- Connects a cylinder's rod to the lever of a grapple's jaw, which swings about 48° on it.
- Datum: the pin's axis, and the middle of the gap between the lever's two lugs.
- Pin: 25 mm, running in two bronze bushes of 30 mm outside diameter and 20 mm length, pressed in from both sides.
- Lugs: 43 mm apart.
- Rod: 30 mm diameter, square to the pin, welded on. Its flat end stands 19 mm from the datum.
- Nearest obstacle: a 30 mm pivot pin, 47.5 mm from the datum, which circles the eye as the jaw swings.
- 62 kN push, 47 kN pull.
- Greased on site, from above.
- 300 a year.

A plain ring does this job, and a lathe makes nearly all of it: 48 mm outside, 30 mm bore, 42 mm wide, with 0.5 mm left at each lug. Being round, it keeps the same 8.5 mm from the pivot pin at every angle of the jaw.

S355 is chosen for the weld to the rod. Pulled with 47 kN, the ring is weakest where the grease nipple's thread cuts it: half the force on 306 mm², or 76 MPa.

The rod needs a flat seat on a round part, so a flat-bottomed 30 mm socket is cut 5 mm into the side. It centres the rod for welding and takes the push directly, so the weld only has to hold the pull. Between the socket's floor and the bore 4 mm remain.

The M8 x 1 hole for the nipple comes in from the top, at mid-width. The bushes leave a gap of 2 mm there, through which the grease reaches both.

The model, in CadQuery:

```python
"""Rod eye. The pin's axis is z, the rod lies toward +x, and +y is up."""

import cadquery as cq

M8_FINE = 8  # the thread's major diameter

BUSH_D = 30
EYE_W = 42
EYE_R = 24
ROD_D = 30
ROD_SEAT = 19

eye = (
    cq.Workplane("XY", origin=(0, 0, -EYE_W / 2))
    .circle(EYE_R)
    .circle(BUSH_D / 2)
    .extrude(EYE_W)
)
eye = eye.faces("|Z").edges(cq.selectors.RadiusNthSelector(0)).chamfer(0.5)
eye = eye.faces("|Z").edges(cq.selectors.RadiusNthSelector(-1)).chamfer(1)

rod_socket = (
    cq.Workplane("YZ", origin=(ROD_SEAT, 0, 0))
    .circle(ROD_D / 2)
    .extrude(EYE_R - ROD_SEAT)
)
# The nipple's thread runs through the wall into the bore.
eye_nipple = cq.Workplane("XZ", origin=(0, EYE_R, 0)).circle(M8_FINE / 2).extrude(13)

result = eye.cut(rod_socket).cut(eye_nipple)
```
